A waiter robot's left arm is a fixed, square-elbowed shape round a steel support. Its skin comes in two halves that meet on the arm's middle plane, and this is the half toward the body. From the elbow, the forearm runs 345 mm forward to a hand whose end is 56 mm wide and 50 mm high, with 13 mm corners, centred on the middle plane. The hand stands level, but the arm leans 5 degrees toward the body at its top, so the hand's end is turned 5 degrees against the skin. A 20 mm square support leaves through this half at the elbow, up to 5 degrees off square in each direction. A 20 mm pin leaves it 21 mm ahead and 269 mm above. A 12 mm wide strip behind the joint will be bonded to both halves. The skin carries no tray load, only knocks and wiping. It should look smooth and red. 200 a year.

As the steel takes the tray, this is only a skin. At 200 a year I vacuum-form it from ABS, 3 mm on the mean, over a raised tool, then trim and paint it red.

The half is 28 mm deep, half of the hand's 56 mm, and the forearm is 50 mm high, so the skin meets the hand at nearly its own size. It isn't flush all round: with the hand turned 5 degrees, the draft and the unlike corners, the hand stands up to 2 mm proud at the top of this half, and the skin stands a little over 1 mm proud at the corners. Drawing 28 mm deep over a 50 mm width is moderate. The sides have 3 degrees of draft, the edge toward the body has a 9 mm radius, and the outline's corners have 38 to 62 mm. The upper arm narrows to about 98 mm where its top corners begin.

The rim stops 0.2 mm short of the middle plane, so the halves can close on the strip. The wrist is left open. The elbow opening, 30 x 28 mm, leaves 4 to 5 mm round a square-on support, of which a tilt of 5 degrees uses about 2.5 mm. A 23 mm hole clears the pin.

The model, in build123d:

```python
"""Left inner arm cover.

The origin is the elbow, on the arm's middle plane. x runs back, y up the arm and z away from the body,
so this half lies below z = 0. The outline's y and height are x and y here.
"""

import functools
from build123d import *

wall = 3  # on the mean
butt = 0.2  # how far a half shell stops short of its parting
arm_t, arm_edges, arm_draft = 56, (20, 9), 3  # edge radius outside and inside
wrist_y = -345
arm_outline = [(wrist_y - 30, -25, 0), (62, -25, 60), (26, 342, 38), (-66, 342, 38), (-88, 25, 62), (wrist_y - 30, 25, 0)]
shoulder_at = (-21, 269)
shoulder_pin_d = 20
tube = 20
CUT = Mode.SUBTRACT


def space(x=(-999, 999), y=(-999, 999), z=(-999, 1999)):
    """The room between given limits."""
    return Solid.make_box(x[1] - x[0], y[1] - y[0], z[1] - z[0], Plane((x[0], y[0], z[0])))


UP = (0, 0, 1)


def arm_face(depth):
    """An arm's outline on its middle plane; depth shrinks it."""
    with BuildSketch(mode=Mode.PRIVATE) as shape:
        Polygon(*[p[:2] for p in arm_outline], align=None)
        for y, z, r in arm_outline:
            if r:
                fillet(shape.vertices().sort_by_distance((y, z, 0))[0], r)
    outline = shape.face().outer_wire()
    return Face(outline.offset_2d(-depth, kind=Kind.INTERSECTION) if depth else outline)


@functools.cache
def arm_body(depth, outer, hand=1):
    """The outer or inner half of an arm as a solid, on the arm's middle plane; depth shrinks it."""
    face = arm_face(depth)
    with BuildPart() as half:
        extrude(face, arm_t / 2 - depth, dir=UP, taper=arm_draft)
        fillet([e for e in half.edges().group_by(Axis.Z)[-1] if e.center().X > wrist_y], arm_edges[not outer] - depth)
    return half.part if (hand > 0) == outer else half.part.mirror(Plane.XY)


def arm_openings():
    """The ways for the arm's support and its shoulder pin"""
    with BuildSketch() as ways:
        RectangleRounded(tube + 10, tube + 8, 6)
        with Locations(shoulder_at):
            Circle(shoulder_pin_d / 2 + 1.5)
    return ways.sketch


outer = False
hand = 1

side = 1 if (hand > 0) == outer else -1
with BuildPart() as cover:
    add(arm_body(0, outer, hand) & space(x=(wrist_y, 999), z=sorted((side * butt, side * arm_t))))
    add(arm_body(wall, outer, hand), mode=CUT)
    if not outer:
        extrude(arm_openings(), arm_t, both=True, mode=CUT)

result = cover.part
```
